Links a ball nut to a tubular rod inside a 23 mm bore. x = 0 is the rear stop's face with the slide home.

- Nut: 16 mm across, 17 mm long, then an M12 x 1 nose 7 mm long, pointing forward. The 8 mm screw passes right through.
- Rod: 17.9 mm outside, M16 x 0.5 inside for 7.5 mm; its end lies at x = 20.6.
- A fixed ring, 14 mm across, reaches in from the rear to x = 0.7.
- On the outside it carries a ring magnet (bore 19, length 4 mm) and a plastic glide ring (11.9 mm long, push fit). The glide ring must not turn, and has two tabs 19.4 mm apart for that.
- A rubber washer, 22 mm across and 1 mm thick, cushions the front end.

Thrust is 95 N either way. The fitter tightens both threads with hand tools. 3,000 pieces a year.

Nut, glide ring and rod have to line up, so the outer seat, the bore and the nut's thread are turned in one chucking; the rod's thread follows in a second. Stainless 303 cuts cleanly at these thin walls.

The nut sits 1.3 mm inside the rear edge, 0.6 mm clear of the fixed ring. The wall round it is 1.4 mm, and its outside, 18.9 mm, seats glide ring and magnet.

A flange 22.4 mm across and 3 mm thick locates the glide ring and backs the rubber washer. Two flats, 19.2 mm apart, take a spanner and then the ring's tabs.

In front, a 17 mm land 1.1 mm long holds the washer, and the rod's end bears on it and shuts the washer in. The weakest section is behind the M16 thread, 15.2 over 12 mm: 95 N / 68 mm² = 1.4 MPa.

The part in CadQuery (millimetres):

```python
"""Piston."""

import cadquery as cq

EDGE = 0.3
NUT_L = 17
NUT_M = 12
STOP_SEAT_L = 1.1
PISTON_D, PISTON_L, PISTON_SEAT_D, PISTON_FLANGE_L, PISTON_AF = 22.4, 19.5, 18.9, 3, 19.2
PISTON_BORE, NUT_SUNK, NOSE_L = 16.1, 1.3, 6.5
LAND_D = 17                                 # the rod's end bears on this land, and shuts the front stop in on it
NOSE_X = PISTON_L + STOP_SEAT_L
ROD_M = 16
ROD_RELIEF_D, ROD_RELIEF_L = 15.2, 1.1
ROD_LEAD_IN = (ROD_M - ROD_RELIEF_D) / 2


def across(x):
    """The plane square to the screw at x, looking forward; its own x and y are y and z."""
    return cq.Workplane("YZ", origin=(x, 0, 0))


def half_section(points):
    """Half a round piece's section, from (x, diameter) corners, for revolving about x."""
    return cq.Workplane("XY").polyline([(x, d / 2) for x, d in points]).close()


flange_x, floor, end = PISTON_L - PISTON_FLANGE_L, NUT_SUNK + NUT_L, NOSE_X + NOSE_L
piston = half_section([
    (0, PISTON_BORE + 2 * EDGE), (0, PISTON_SEAT_D - 2 * EDGE), (EDGE, PISTON_SEAT_D), (flange_x, PISTON_SEAT_D), (flange_x, PISTON_D), (PISTON_L, PISTON_D),
    (PISTON_L, LAND_D), (NOSE_X, LAND_D), (NOSE_X, ROD_RELIEF_D), (NOSE_X + ROD_RELIEF_L, ROD_RELIEF_D), (NOSE_X + ROD_RELIEF_L, ROD_M),
    (end - ROD_LEAD_IN, ROD_M), (end, ROD_RELIEF_D), (end, NUT_M), (floor, NUT_M), (floor, PISTON_BORE), (EDGE, PISTON_BORE),
]).revolve(360, (0, 0, 0), (1, 0, 0))

# Flats for a spanner, which also key the glide ring
flat_y = (PISTON_AF + PISTON_FLANGE_L) / 2
flats = (
    across(flange_x)
    .pushPoints([(-flat_y, 0), (flat_y, 0)])
    .rect(PISTON_FLANGE_L, PISTON_D)
    .extrude(PISTON_FLANGE_L)
)
piston = piston.cut(flats)

result = piston
```
